- A robot's head widens by moving its two half shells 7 mm outward each. This part carries one shell and is pushed by a servo's horn. The same part, turned round by 180°, carries the other.
- Datum: the neck's axis at its horn; x outward, z up.
- Rods: two of 2 mm steel, along x, at y = ±20, z = 22.5, with their ends at x = ±30.
- The fixed core fills x from -8 to 8 with the head shut.
- Drive pin: 3 mm across, 2.2 mm long from z = 26.3 up to its head. It swings from (3.5, 10.4) to (10.5, 3.3). The horn under it sweeps a 13.5 mm radius.
- Shell: inner wall at x = 25.3, top edge at z = 31, screw holes at y = ±12, z = 22.5.
- Push at stall: 19 N shut, 61 N fully open.
- Four a year.

The pin moves in an arc and the shell in a straight line, so the part needs a slot across its travel. Rod sleeves, raised arm and slot come out in one piece when printed in PA12, which also slides dry on steel.

The body is a U, 7 mm high. Its two legs run along the rods from x = 8 to the shell, which gives 17.3 mm of guide in 2.3 mm holes with the head shut, and 15 mm fully open, where the rods end inside the part. The open middle leaves the horn free to swing.

A flat arm, 1.6 mm thick, passes over the horn with 0.3 mm of play below and under the pin's head. Its slot is 3.3 mm wide and covers the pin's 7.1 mm of sideways travel with 0.5 mm to spare. At 61 N the pin presses on it with 13 MPa.

The strip between the slot and the arm's free edge takes the pull of closing. If the shells are held 6 mm open, the stalled servo pulls on it with 36 N. An arm that stopped 0.3 mm short of the middle would leave a strip 1.55 mm wide, which this pull bends to about 63 MPa; printed PA12 breaks at about 48 MPa. So the arm reaches 1.5 mm past the middle beside the slot: its free edge slants from (1.4, -1) to (-1.5, 2) and runs on at x = -1.5 to y = 15. The strip is at least 2.8 mm wide and bears less than 30 MPa.

With the head shut, the slanted edges of the two arms lie 0.6 mm apart, so two of these parts meet without touching. The shell is held by two screws in 1.7 mm pilot holes.

The part in CadQuery (millimetres):

```python
"""Head slider. Runs on the rods; a pin of the horn pushes it by the slot in its arm."""

import math
import cadquery as cq

T = 1.2
PILOT = 1.7
PRINTED_PLAY = 0.3
MINI_HORN = 22.3
SHOULDER_D = 3
SHOULDER_L = 2.2
HEAD_HALF = 26.5
HEAD_STROKE = 7
CORE_HALF = 8
HEAD_SERVO_Z = 4
HEAD_ROD_D = 2
HEAD_ROD_Y = 20
HEAD_ROD_Z = 22.5
HEAD_CRANK = 11
HEAD_PIN_X = 3.5
HEAD_SCREW_Y = 12
HEAD_PIN_Y = math.sqrt(HEAD_CRANK ** 2 - HEAD_PIN_X ** 2)
HEAD_PIN_OPEN = math.sqrt(HEAD_CRANK ** 2 - (HEAD_PIN_X + HEAD_STROKE) ** 2)
BOTH = (1, -1)


def block(xs, ys, zs):
    """A box between two values on each axis."""
    (x0, x1), (y0, y1), (z0, z1) = xs, ys, zs
    return cq.Workplane("XY", origin=(x0, y0, z0)).box(x1 - x0, y1 - y0, z1 - z0, centered=False)


side, wide, arm = HEAD_HALF - T, HEAD_ROD_Y + 2.8, HEAD_SERVO_Z + MINI_HORN + PRINTED_PLAY
thick = SHOULDER_L - 2 * PRINTED_PLAY
frame_z = (HEAD_ROD_Z - 3.5, HEAD_ROD_Z + 3.5)

frame = block((CORE_HALF, side), (-wide, wide), frame_z).edges("|Z").fillet(1.2)
window = block((0, 18), (2.8 - HEAD_ROD_Y, HEAD_ROD_Y - 2.8), frame_z).edges("|Z").fillet(1)

# Past the middle beside the slot, for a strong strip; the slant clears the other slider's arm
strip = (
    cq.Workplane("XY", origin=(0, 0, arm))
    .polyline([(1.4, -1), (side, -1), (side, 15), (-1.5, 15), (-1.5, 2)])
    .close()
    .extrude(thick)
    .edges("|Z")
    .fillet(1)
)
slot_d = SHOULDER_D + PRINTED_PLAY
slot = (
    cq.Workplane("XY", origin=(HEAD_PIN_X, (HEAD_PIN_Y + 0.5 + HEAD_PIN_OPEN) / 2, arm))
    .slot2D(HEAD_PIN_Y + 0.5 - HEAD_PIN_OPEN + slot_d, slot_d, 90)
    .extrude(thick)
)

slider = (
    frame.cut(window)
    .union(block((18, side), (-1, 15), (HEAD_ROD_Z, arm + thick)))
    .union(strip.cut(slot))
    .copyWorkplane(cq.Workplane("YZ", origin=(side, 0, HEAD_ROD_Z)))
    .pushPoints([(s * HEAD_ROD_Y, 0) for s in BOTH])
    .hole(HEAD_ROD_D + PRINTED_PLAY, side)
    .copyWorkplane(cq.Workplane("YZ", origin=(side, 0, HEAD_ROD_Z)))
    .pushPoints([(s * HEAD_SCREW_Y, 0) for s in BOTH])
    .hole(PILOT, 8)
)

result = slider
```
